An ultrasonic transducer looks forward from the top of a robotic mower. This housing covers the space behind it and carries its face plate. The datum is the transducer's centre, in the plane of the housing's front edge; sizes in mm.

- Face plate, bonded on at the front: half width 20 at the datum's height, 9 at its top, 16.5 up, and 12.6 at its foot, 22.8 down.
- Cover below: 11 under the datum at the front, 3 under it 40 behind, 3 above it 90 behind. Toward the mower's middle the surface steps up by 4 to 5. A hollow in the cover, 26 wide at its floor, 23 under the datum, takes the plate's foot and the lead; its floor ends 27 behind the datum.
- Two round seats on the cover, 13 across, 6 above the datum, 43 and 62 behind it, each with a hole for a 2.9 screw from below.
- The transducer's lead goes down 16 behind the datum.
- Sun, rain, and branches that brush over it.
- 40,000 a year.

Since it stands in full sun, I choose ASA, injection moulded in its final colour. The housing is a hood with 2 mm walls, open at the front for the face plate and open below for the lead.

It starts about 40 mm wide and 16 mm above the transducer's centre, to match the plate. Toward the rear it narrows to about 20 mm, and its end slopes at 45 degrees, so that branches slide off. Its lower edge is cut to the cover's own surface with 0.2 mm of gap, step included.

Two bosses, 6.2 mm across, hang from the roof and stand on the cover's seats. Their pilot holes are 7.3 mm deep, which leaves about 3 mm of roof over them, so no screw shows from above. The front edge is the bonding face.

Low on the side away from the mower's middle, the wall's edge alone would miss the plate. The plate narrows below the datum and the wall does not, so from about 5.4 mm under the datum down to the cover a wedge would stand open between them, 2 mm wide at its foot, and let in rain and clippings. So the housing has a web there, 2 mm thick at its foot and flush with the front edge, from the roof down to the lower edge and from the side wall in to 14 mm beside the datum. The plate still overlaps it by 2.4 mm at the lower edge and is bonded to it, which shuts the wedge.

The model, in build123d:

```python
"""Left pod, drawn where it sits on the mower.

The brief's datum is at (104, -190, 178); -y is forward, z is up and +x points away from the mower's middle.
DECK and FLANK describe the mower's cover, and the hood in them is the cover's raised middle.
"""

import functools
import math
from build123d import *

SKIN_FOOT = 70
DECK = [  # y, height beside the hood, hood's half width, its step, its crown
    (-360, 106, 92, 4, 3), (-335, 118, 94, 4.5, 3), (-300, 132, 97, 5, 2.5), (-270, 142, 100, 5.5, 2), (-240, 153, 102, 5.5, 2),
    (-200, 165, 104, 5, 2), (-150, 175, 105, 4.5, 2), (-100, 181, 105, 4, 2), (-50, 184, 104, 3.5, 2), (0, 184, 103, 3, 2),
    (40, 182, 101, 3, 2), (96, 175, 98, 3, 2)]
FLANK = [  # y, shoulder x and its drop below the deck, belly x and z, x at the skin's foot
    (-360, 110, 5, 113, 88, 115), (-335, 123, 7, 127, 93, 131), (-320, 132, 7, 139, 98, 145), (-290, 141, 6, 151, 107, 158),
    (-250, 149, 5, 161, 118, 168), (-200, 154, 5, 168, 129, 177), (-150, 158, 5, 173, 138, 185), (-126, 162, 6, 176, 141, 188),
    (-96, 176, 10, 187, 143, 195), (-60, 182, 13, 191, 144, 197), (-20, 183, 14, 191, 146, 197), (20, 179, 15, 186, 147, 192),
    (60, 172, 15, 178, 147, 184), (96, 164, 13, 168, 145, 174)]
CREASE_WIDTH = 8
POD_X = 104
POD = [(-190, 20, 9, 194), (-160, 19, 9, 194), (-120, 16.5, 8, 193), (-90, 13, 6, 192), (-70, 10, 4, 191)]  # y, half width at the belly and the top, height
POD_WALL = 2
POD_WEB = 14  # from the pod's middle to the web that backs the face plate
POD_SCREWS = (-147, -128)
POD_SEAT = 184
SMALL = (2.9, 2.3, 3.3, 6.2)


def tan(degrees):
    return math.tan(math.radians(degrees))


def along(rows, y):
    """A table's values at y, on curves through its rows that never overshoot."""
    k = max(0, min(sum(r[0] <= y for r in rows) - 1, len(rows) - 2))
    h = rows[k + 1][0] - rows[k][0]
    t, out = (y - rows[k][0]) / h, []
    for i in range(1, len(rows[0])):
        rates = [(b[i] - a[i]) / (b[0] - a[0]) for a, b in zip(rows, rows[1:])]
        slopes = [rates[0], *(2 * p * q / (p + q) if p * q > 0 else 0 for p, q in zip(rates, rates[1:])), rates[-1]]
        out.append((1 + 2 * t) * (1 - t) ** 2 * rows[k][i] + t * (1 - t) ** 2 * h * slopes[k] + t * t * (3 - 2 * t) * rows[k + 1][i] + t * t * (t - 1) * h * slopes[k + 1])
    return out


def whole(half):
    """A symmetric outline of corners (x, y, radius) from its +x half."""
    keep = [p for p in half if p[0] or p[2]]
    return keep + [(-x, y, r) for x, y, r in reversed(keep) if x]


def inset(corners, by):
    """The outline moved inward, by one distance or by one for each side."""
    n = len(corners)
    by = by if isinstance(by, list) else [by] * n
    turn = math.copysign(1, sum(a[0] * b[1] - a[1] * b[0] for a, b in zip(corners, corners[1:] + corners[:1])))
    ways = [Vector(b[0] - a[0], b[1] - a[1]).normalized() for a, b in zip(corners, corners[1:] + corners[:1])]
    out = []
    for k, (x, y, r) in enumerate(corners):
        u, v = ways[k - 1], ways[k]
        bend = u.cross(v).Z
        move = (v * by[k - 1] - u * by[k]) * (turn / bend) if abs(bend) > 1e-9 else Vector(-v.Y, v.X) * turn * by[k]
        out.append((x + move.X, y + move.Y, r and max(r - math.copysign(1, bend) * turn * (by[k - 1] + by[k]) / 2, 0.4)))
    return out


def rounded(corners, place, blend=False):
    """A closed wire through the corners, each with its radius; with blend, the number is the length of a soft blend."""
    points, runs = [place(x, y) for x, y, _ in corners], []
    for k, p in enumerate(points):
        u, v, r = (points[k - 1] - p).normalized(), (points[(k + 1) % len(points)] - p).normalized(), corners[k][2]
        half = math.radians(u.get_angle(v)) / 2
        back = r if blend or not r else r / math.tan(half)
        a, b = p + u * back, p + v * back
        runs.append((a, b, r and (Edge.make_bezier(a, p, b) if blend else Edge.make_three_point_arc(a, p + (u + v).normalized() * (r / math.sin(half) - r), b))))
    edges = []
    for (_, end, curve), (start, _, _) in zip(runs, runs[1:] + runs[:1]):
        edges += [curve] * bool(curve) + [Edge.make_line(end, start)] * ((end - start).length > 1e-6)
    return Wire(edges)


def level(corners, z, on=Plane.XY):
    return rounded(corners, lambda x, y: on.from_local_coords((x, y, z)))


SIDE = Plane.YZ  # outlines in y and z, heights along x
CUT = Mode.SUBTRACT


def prism(corners, z0, z1, draft=1.0, on=Plane.XY, mode=Mode.ADD):
    """An outline at height z0, extruded to z1; it narrows that way by the draft."""
    if draft:
        solid = Solid.make_loft([level(corners, z0, on), level(inset(corners, abs(z1 - z0) * tan(draft)), z1, on)], ruled=True)
    else:
        solid = Solid.extrude(Face(level(corners, z0, on)), on.z_dir * (z1 - z0))
    add(solid, mode=mode)


def post(d, z0, z1, draft=0.0, at=(0, 0), on=Plane.XY, mode=Mode.ADD):
    """A round of diameter d at height z0, extruded to z1, at one place or at several; it narrows that way by the draft."""
    high = abs(z1 - z0)
    feet = [Plane(on.from_local_coords((*p, z0)), on.x_dir, on.z_dir * math.copysign(1, z1 - z0)) for p in (at if isinstance(at, list) else [at])]
    add([Solid.make_cone(d / 2, d / 2 - high * tan(draft), high, f) if draft else Solid.make_cylinder(d / 2, high, f) for f in feet], mode=mode)


def cone(tip_d, root, tip, draft=1.0, **where):
    """A drafted round that is sized at its tip."""
    post(tip_d + 2 * abs(tip - root) * tan(draft), root, tip, draft, **where)


def pilots(size, mouth, floor, **where):
    """Drafted holes for thread-forming screws; they have their size half way down."""
    post(size[1] + abs(floor - mouth) * tan(0.6), mouth, floor, 0.6, **where)


def swept(section, y0, y1, count, depth):
    """A smooth body along y through section(y), lying depth under that surface."""
    wires = []
    for k in range(count):
        y = y0 + (y1 - y0) * k / (count - 1)
        here, ahead, behind, by = section(y), section(y + 2), section(y - 2), []
        for i, a in enumerate(here):
            j = (i + 1) % len(here)
            across = Vector(a[1] - here[j][1], here[j][0] - a[0]).normalized()
            slope = sum(across.dot(Vector(ahead[m][0] - behind[m][0], ahead[m][1] - behind[m][1])) for m in (i, j)) / 8
            floor = a[1] == here[j][1] == min(p[1] for p in here)
            by.append(-depth if floor else depth * math.hypot(1, slope))
        wires.append(rounded([(*p[:2], q[2]) for p, q in zip(inset(here, by), here)], lambda x, z: Vector(x, y, z), blend=True))
    return Solid.make_loft(wires)


def deck_z(y):
    return along(DECK, y)[0]


def skin_section(y):
    z, hood, step, crown = along(DECK, y)
    shoulder, drop, belly, belly_z, foot = along(FLANK, y)
    run = shoulder - hood
    return whole([(0, z + step + 2 * crown, 0.85 * hood), (hood - CREASE_WIDTH, z + step, 2.5), (hood, z, 2.5), (hood + 0.55 * run, z - 0.12 * drop, 0.22 * run),
                  (shoulder, z - drop, 2.5), (belly, belly_z, 5), (foot, SKIN_FOOT, 0)])


@functools.cache
def hull(depth):
    return swept(skin_section, DECK[0][0], DECK[-1][0], 24, depth)


POD_POSTS = [(s * POD_X, y) for s in (1, -1) for y in POD_SCREWS]


def pod_section(y):
    belly, narrow, top = along(POD, y)
    z = deck_z(y)
    waist = z + (top - z) * 0.38
    return whole([(0, top + 1, 0.4 * narrow), (narrow, top - 0.5, 0.4 * narrow), (belly, waist, 2), (belly + 1, z - 12, 0)])


@functools.cache
def pod_body(depth):
    """The left pod's fairing."""
    end = POD[-1][0] - 1.3 * depth
    with BuildPart() as body:
        with Locations((POD_X, 0, 0)):
            add(swept(pod_section, POD[0][0] - 2 * depth, POD[-1][0] + 2, 14, depth))
        prism([(end + 2, 178, 0), (end - 18, 198, 0), (end + 20, 198, 0), (end + 20, 150, 0), (end + 2, 150, 0)], 60, 150, 0, SIDE, CUT)
    return body.part


@functools.cache
def pod_housing():
    with BuildPart() as room:
        add(pod_body(POD_WALL))
        cone(SMALL[3], 198, POD_SEAT, 0.6, at=POD_POSTS[:2], mode=CUT)
        front = POD[0][0]  # a web stands here, where the face plate is narrower than the housing
        prism([(POD_X + 30, front - 6, 0), (POD_X + 30, front + POD_WALL, 0), (POD_X + POD_WEB, front + POD_WALL, 0), (POD_X + POD_WEB, front - 6, 0)], deck_z(front) - 1, 198, -0.6, mode=CUT)
    with BuildPart() as pod:
        add(pod_body(0))
        add(room.part, mode=CUT)
        add(hull(-0.2), mode=CUT)
        pilots(SMALL, POD_SEAT - 1, POD_SEAT + 7.3, at=POD_POSTS[:2], mode=CUT)
    return pod.part


result = pod_housing()
```
